A drone measures its height with two downward cameras in its nose. They work as a pair, so they must not move against each other when the thin hull flexes. The same part should steady the hull's nose.

Axes: x left, y aft, z up, in mm.

- Camera barrels: 11 mm diameter and 20 long, upright at (±45, -330), lenses at z = 443.5. On top of each barrel sits the camera's body, 14 x 14 and 8 high. The hull has 15 mm holes below them.
- Support: the flat front of a metal bulkhead at y = -241.2, with M3 threads at x = ±74, z = 446 and 474.
- Keep clear: a radar on that face, 44 wide and 8 deep, centred at x = 0, z = 460.
- Hull: a 2.5 mm skin, held by M3 screws from below at (±57, -290) and (±20, -345), where its outer face is at about z = 434 and 441.
- Damp air, -20 to +50 °C.
- Quantity: 300 a year.

The cameras must keep their spacing and angle, so both sit in one piece fixed to metal, not to the skin. The bracket follows a curved hull and has bores in several directions. At 300 a year I print it in PA12 and buy no mould.

Each camera slides into an 11.2 mm bore, which flares to 15 mm below the lens to keep its view open. Its body stops on the holder's rim, and it is glued in: loose, 0.2 mm of play over 20 mm would let it tilt by 0.6°. A printed bore can come out 0.3 mm tight, so both are reamed to size first. A 12 mm tube with 1.2 mm walls ties the two holders together; a closed section resists the twist that would tilt one camera against the other. The tube opens into the bores, so loose powder gets out.

Upright 2 mm ribs run back to 3 mm pads on the bulkhead, passing outside the radar. Four 8 mm bosses take heat-set M3 inserts for the hull's screws. The underside is trimmed to the skin's inner face, so the hull is drawn against a matching seat.

The model, in build123d:

```python
"""Nose frame. One rigid bracket for both downward cameras; it is bolted to the front bulkhead, and holds the hull's nose."""

import functools
import math
from build123d import *

MOTOR_XY = 509  # the arm ends stand on a square
ARM_SWEEP = 35.5  # from the x axis
MOTOR_ROLL = 7  # each motor pair leans about its arm
FRONT_Z, REAR_Z = 460, 389
FRONT_REACH, REAR_REACH = 447, 487  # hinge face to rotor axis
REAR_TILT = 3.7  # the rear hinges lean, so that their motors dip under the front arms
UPPER_PHASE, FRONT_PHASE, REAR_PHASE = -22, 62, 71
CLEAR = {2.5: 2.9, 3: 3.4, 4: 4.5, 5: 5.5}
ROOT_L = 45
HINGE_W = 22
PIN = (-27, 26)
WALL, SHELL_FILLET = 2.5, 1.3
DECK = [  # y; top edge x, z; shoulder x, z; foot of the side z; under edge x, z
    (-384, 27, 473, 34, 470, 463, 27, 461), (-381, 42, 480, 56, 473, 461, 44, 457.5), (-373, 55, 489, 77, 479, 459, 60, 453), (-358, 64, 500, 90, 486, 455, 71, 447),
    (-335, 69, 509, 99, 491, 450, 77, 441), (-300, 74, 518, 111, 495, 446, 84, 436), (-262, 78, 524, 121, 497, 443, 90, 431),
    (-215, 80, 529, 122, 499, 443, 90, 430), (-160, 80, 531, 111, 504, 472, 85, 455), (-100, 79, 531, 100, 508, 491, 79, 476),
    (-50, 79, 531, 98, 509, 493, 78, 479), (296, 79, 531, 98, 509, 493, 78, 479), (354, 69, 528, 89, 508, 493, 72, 479)]
CROWN = 10
TAIL = 354
EYE_D, EYE_DEPTH = 11.2, 19
DOWN_EYE, DOWN_EYE_HOLE = (45, -330, 443.5), 15
NOSE_SCREWS, NOSE_BOLTS = [(57, -290), (20, -345)], [(74, z) for z in (446, 474)]  # up through the hull, and into the front bulkhead
NOSE_PAD, NOSE_PAD_T, NOSE_RIB, NOSE_BOSS_D, NOSE_TUBE_D = (66, 79, 440, 480), 3, 2, 8, 12
BOOT_WALL = 1.2
SHEET = 2
TRAY_W = 80
TRAY_STEP = (-175, 436)
BLOCK_T = 17
BEAM_T = 7
LUG_X = 68
LUG_END = -150


def rounded(points):
    """A closed wire through corners (u, v) or (u, v, radius)."""
    spots, corners = [Vector(p[0], p[1]) for p in points], []
    for k, p in enumerate(points):
        here = spots[k]
        back, on = (spots[k - 1] - here).normalized(), (spots[(k + 1) % len(spots)] - here).normalized()
        half = math.radians(back.get_angle(on)) / 2
        if len(p) < 3 or not p[2]:
            corners.append([here])
            continue
        run, rise = p[2] / math.tan(half), p[2] / math.sin(half) - p[2]
        corners.append([here + back * run, here + (back + on).normalized() * rise, here + on * run])
    edges = []
    for corner, following in zip(corners, corners[1:] + corners[:1]):
        if len(corner) == 3:
            edges.append(Edge.make_three_point_arc(*corner))
        if (corner[-1] - following[0]).length > 1e-6:
            edges.append(Edge.make_line(corner[-1], following[0]))
    return Wire(edges)


def inset(points, by):
    """The same corners, moved inward."""
    spots = [Vector(p[0], p[1]) for p in points]
    turn = math.copysign(1, sum(a.cross(b).Z for a, b in zip(spots, spots[1:] + spots[:1])))
    moved = []
    for k, p in enumerate(points):
        a, b = (spots[k] - spots[k - 1]).normalized(), (spots[(k + 1) % len(spots)] - spots[k]).normalized()
        spot = spots[k] + Vector(-a.Y - b.Y, a.X + b.X) * (turn * by / (1 + a.dot(b)))
        radius = max(p[2] - by * math.copysign(1, turn * a.cross(b).Z), 0.4) if len(p) > 2 and p[2] else 0
        moved.append((spot.X, spot.Y, radius))
    return moved


def both(half):
    """Corners for u >= 0, completed by their mirror image."""
    return [*half, *[(-p[0], *p[1:]) for p in reversed(half) if p[0]]]


def prism(plane, points, depth):
    return Solid.extrude(plane * Face(rounded(points)), plane.z_dir * depth)


def spun(points):
    """Corners (r, z), revolved about z."""
    return Solid.revolve(Plane.XZ * Face(rounded(points)), 360, Axis.Z)


def rod(start, end, d, end_d=None):
    start, end = Vector(start), Vector(end)
    plane, length = Plane(start, z_dir=end - start), (end - start).length
    return Solid.make_cone(d / 2, end_d / 2, length, plane) if end_d else Solid.make_cylinder(d / 2, length, plane)


def block(x0, x1, y0, y1, z0, z1):
    return Solid.make_box(x1 - x0, y1 - y0, z1 - z0, Plane((x0, y0, z0)))


def rows_between(rows, steps):
    """More rows, on curves that pass through the given ones without overshoot; steps: how many to each span."""
    rates = [[(v - u) / (b[0] - a[0]) for u, v in zip(a, b)] for a, b in zip(rows, rows[1:])]
    slopes = [rates[0], *([2 * p * q / (p + q) if p * q > 0 else 0 for p, q in zip(a, b)] for a, b in zip(rates, rates[1:])), rates[-1]]
    fine = []
    for k, count in enumerate(steps):
        h = rows[k + 1][0] - rows[k][0]
        for t in (i / count for i in range(count)):
            fine.append([(1 + 2 * t) * (1 - t) ** 2 * a + t * (1 - t) ** 2 * h * p + t * t * (3 - 2 * t) * b + t * t * (t - 1) * h * q
                         for a, b, p, q in zip(rows[k], rows[k + 1], slopes[k], slopes[k + 1])])
    return [*fine, list(rows[-1])]


def facing(at, out):
    """The place of a screw or lens whose head looks along out."""
    return Plane(at, z_dir=out).location


UP = (0, 0, 1)
FLIP = Rot(180, 0, 0)


def inside_radius(wall):
    """Of the hull's inside corners."""
    return SHELL_FILLET + WALL - wall


def deck_section(row, wall=0.0, slope=0.0, lean=0.0):
    y, xb, zb, xc, zc, zd, xe, ze = row
    size, steep = min((zb - ze) / 50, 1), math.atan(slope)
    corners = both([(0, ze - 3 * size, 0.15 * xe * xe / size), (xe, ze, 8 * size), (xc + 0.03 * (zc - zd), zd, 6 * size), (xc, zc, 9 * size), (xb, zb, 14 * size),
                    (0, zb + CROWN * size, 0.6 * xb * xb / CROWN / size)])
    return Pos(0, y + wall * math.sin(steep), zd) * Rot(90 + lean, 0, 0) * Pos(0, -zd) * rounded(inset(corners, wall * math.cos(steep)))


@functools.cache
def deck_body(wall):
    """Nose, shoulders and back; with a wall, the room in them."""
    rows = rows_between(DECK[:-2], (1, 1, 1, 1, 2, 2, 2, 3, 3, 2))
    slopes = [9, *((b[2] - a[2]) / (b[0] - a[0]) for a, b in zip(rows, rows[2:])), 0]
    nose = [deck_section(row, wall, slope, -2 * (k == 0)) for k, (row, slope) in enumerate(zip(rows, slopes))]
    back = [nose[-1], deck_section(DECK[-2], wall), deck_section((TAIL - wall, *DECK[-1][1:]), wall, lean=2)]
    tail = Solid.make_loft(back[1:], ruled=True)
    if wall:
        tail = tail.fillet(inside_radius(wall), tail.faces().sort_by(Axis.Y)[-1].edges())
    parts = [Solid.make_loft(nose), Solid.extrude(Face(back[0]), (0, DECK[-2][0] - DECK[-3][0], 0)), tail]
    return parts[0].fuse(*parts[1:], glue=True).solid()


@functools.cache
def under_nose(x, y):
    """The place of a screw's head on the nose's underside."""
    return facing(*deck_body(0).find_intersection_points(Axis((x, y, 400), UP))[0])


class Arm:
    """The frames of one arm. side: +1 left; end: -1 front; hand: +1 if it folds anticlockwise, seen from above."""

    def __init__(self, side, end):
        self.side, self.front, self.hand = side, end < 0, -side * end
        self.name = f"{'front' if self.front else 'rear'} {'left' if side > 0 else 'right'}"
        self.reach = FRONT_REACH if self.front else REAR_REACH
        heading = end * ARM_SWEEP if side > 0 else 180 - end * ARM_SWEEP
        line = Pos(side * MOTOR_XY, end * MOTOR_XY, FRONT_Z if self.front else REAR_Z) * Rot(0, 0, heading)
        self.end = line * Rot(-self.hand * MOTOR_ROLL, 0, 0)
        self.upright = line * Pos(-self.reach, 0, 0) * Rot(0 if self.front else -self.hand * REAR_TILT, 0, 0)
        self.hinge = self.upright * (Rot(0, 0, 0) if self.hand > 0 else FLIP)
        self.foot = self.hinge * Pos(-ROOT_L, 0, 0)
        self.pin = self.upright * Pos(PIN[0], self.hand * PIN[1], 0)
        self.twist = -self.hand * (MOTOR_ROLL - (0 if self.front else REAR_TILT))  # of the drive housing on the knuckle
        self.phases = [self.hand * a for a in (UPPER_PHASE, FRONT_PHASE if self.front else REAR_PHASE)]


ARMS = [Arm(1, -1), Arm(-1, -1), Arm(1, 1), Arm(-1, 1)]


def spot(frame, x=0, y=0, z=0):
    return tuple((frame * Pos(x, y, z)).position)


def foot_corner(arm, depth, across):
    """A point of a bulkhead's end block, from the face that takes the hinge root; across is toward the fold."""
    level = Pos(arm.foot.position) * Rot(0, 0, (-1 if arm.front else 1) * ARM_SWEEP)
    return spot(level, -depth, across * arm.hand)[:2]


def front_bulkhead_plan():
    corner = functools.partial(foot_corner, ARMS[0])
    front, wall = corner(0, -HINGE_W)[1], TRAY_W - SHEET
    return both([(0, front), corner(0, -HINGE_W), corner(0, HINGE_W), (wall, TRAY_STEP[0] - 4, 6.5), (wall, LUG_END), (LUG_X, LUG_END),
                 (LUG_X, -177, 6.5), (*corner(BLOCK_T, HINGE_W - 6), 6.5), (corner(BLOCK_T, -HINGE_W - 3.5)[0], front + BEAM_T, 6.5), (0, front + BEAM_T)])


INSERT_HOLE = 4

(x, y, z), front, (x0, x1, z0, z1) = DOWN_EYE, front_bulkhead_plan()[0][1], NOSE_PAD
top, seats = z + EYE_DEPTH + 1, [under_nose(*at) for at in NOSE_SCREWS]

def rib(start, heights, end_heights):
    run = Vector(x, y) - Vector(start)
    side = Plane(start, run, run.cross(Vector(UP))).offset(-NOSE_RIB / 2)
    return prism(side, [(0, heights[0]), (run.length, end_heights[0]), (run.length, end_heights[1]), (0, heights[1])], NOSE_RIB)

with BuildPart() as frame:
    add(block(x0, x1, front - NOSE_PAD_T, front, z0, z1))
    add([rib((x0 + NOSE_RIB, front - 1), (z0, z1), (z + 1, top - 2)), rib(spot(seats[1], z=-9)[:2], (z + 3, z + 9), (z + 3, top - 3))])
    add([rod((x, y, z - 8), (x, y, top), DOWN_EYE_HOLE), rod((x, y, z - 8), (x, y, z + 1.5), DOWN_EYE_HOLE + 5), rod((0, y, top - 9), (x, y, top - 9), NOSE_TUBE_D)])
    add([rod(spot(seat), spot(seat, z=-13), NOSE_BOSS_D) for seat in seats])
    add(deck_body(WALL), mode=Mode.INTERSECT)
    add(Pos(x, y, z) * spun([(0, -9), (DOWN_EYE_HOLE / 2, -9), (DOWN_EYE_HOLE / 2, -1.5), (EYE_D / 2, 0), (EYE_D / 2, 25), (0, 25)]), mode=Mode.SUBTRACT)
    add([rod((0, y, top - 9), (x, y, top - 9), NOSE_TUBE_D - 2 * BOOT_WALL), *[rod(spot(seat), spot(seat, z=-WALL - 5.5), INSERT_HOLE) for seat in seats]], mode=Mode.SUBTRACT)
    add([rod((u, front, v), (u, front - NOSE_PAD_T, v), CLEAR[3]) for u, v in NOSE_BOLTS], mode=Mode.SUBTRACT)
    mirror(about=Plane.YZ)

result = frame.part
```
